A draw-out breaker pulls itself onto its stabs with a cross shaft of 19.92 mm diameter, which passes through a 3 mm sheet side frame at each end. We need the bearing for that shaft, seated in a 25 mm hole in the sheet. Just outside, a cam plate turns with the shaft, its near face 1.5 mm from the sheet's outer face; nothing may rub on it.

The shaft turns slowly through 70°, greased, each time the breaker is moved. An overloaded crank can put 3 kN radially on one bearing. The place is indoors and dry. We need 2,000 a year.

The sheet alone would give the shaft 3 x 20 = 60 mm² to bear on, or 50 MPa at 3 kN, on a cut edge. A bush 9.3 mm long brings that down to 3,000 / (20 x 9.3) = 16 MPa, which greased steel on steel takes at this slow, rare turning, so I don't need bronze.

I turn it from free-cutting steel and ream the bore to 20 mm. The spigot is 25.05 mm, a press fit in the 25 mm hole. A flange 32 mm across and 5 mm thick stops against the inner face and gives most of the length on the side where there is room. Outside, the spigot stands 1.3 mm proud of the sheet and so ends 0.2 mm short of the cam. Both ends have a small lead, and the outside is zinc-plated; the bore stays bare.

The model, in CadQuery:

```python
"""Racking bush. Its axis is z, pointing outward from the middle of the breaker, z = 0; the sheet's outer face is z = 207."""

import cadquery as cq

HALF_W = 207
SHEET = 3
PLAY = 0.2
PRESS = 0.05
RACK_D = 20
RACK_SEAT = 25
RACK_CAM_X = 208.5
LEAD = 0.4

shoulder = HALF_W - SHEET

result = (
    cq.Workplane("XY", origin=(0, 0, shoulder - 5))
    .circle(32 / 2)
    .extrude(5)
    .faces(">Z")
    .workplane()
    .circle((RACK_SEAT + PRESS) / 2)
    .extrude(RACK_CAM_X - PLAY - shoulder)
    .faces("<Z or >Z")
    .edges()
    .chamfer(LEAD)
    .faces(">Z")
    .workplane()
    .hole(RACK_D)
)
```
